- Covers the outer end of a trolley's steel handle, a round tube of 25 mm outside diameter with a square-cut end.
- It has to stay on under a 200 N pull along the tube, with nothing added to hold it.
- The user pulls with one gloved or oily hand, and leans on it with up to 650 N.
- Mineral oil gets on it every day.
- It is pushed on by hand at the end of assembly, over a painted surface.
- Room: no more than 40 mm across and 160 mm long.
- 3,000 a year.

Oil rules out natural rubber, so this is NBR. It is moulded between two halves that part along its axis, round a core pin that forms the bore.

The bore is 23.6 mm and stretches 6% over the 25 mm tube; that squeeze holds the grip on. Whether it stands 200 N with oil about is to be tested. A 1.5 mm lead at the mouth starts it over the tube's edge. The far end is closed by a 3 mm wall with a 6 mm hole, which lets the air out as the grip goes on.

It is 135 mm long, enough for a gloved hand. The 90 mm next to the mouth are 32 mm across, with 17 ring grooves 0.8 mm deep against slipping along the tube. The rest is 29 mm across. Rings at right angles to the axis come out of the two mould halves without an undercut.

The part in OpenSCAD (millimetres):

```openscad
// Grip.

$fn = 96;

grip_l = 135;
grip_d = 29;
grip_end = 3;
grip_hole = 6;
grip_bore = 23.6;  // as moulded; it stretches 6% onto the lever
grip_lead = 1.5;
grip_rib_d = 32;
grip_ribbed = 90;
grip_collar = 10;
grip_grooves = 17;
grip_pitch = 4.6;
grip_groove_r = 0.8;

step = grip_l - grip_ribbed;

module grip_profile() {
    r = grip_end / 2;
    polygon(concat(
        [[grip_hole / 2, 0]],
        [for (a = [-90 : 7.5 : 0]) [grip_d / 2 - r + r * cos(a), r + r * sin(a)]],
        [
            [grip_d / 2, step],
            [grip_rib_d / 2, step],
            [grip_rib_d / 2, grip_l],
            [grip_bore / 2 + grip_lead, grip_l],
            [grip_bore / 2, grip_l - grip_lead],
            [grip_bore / 2, grip_end],
            [grip_hole / 2, grip_end]
        ]
    ));
}

module grooves() {
    for (k = [0 : grip_grooves - 1])
        translate([grip_rib_d / 2, grip_l - grip_collar - k * grip_pitch])
            circle(r = grip_groove_r, $fn = 32);
}

rotate_extrude()
    difference() {
        grip_profile();
        grooves();
    }
```
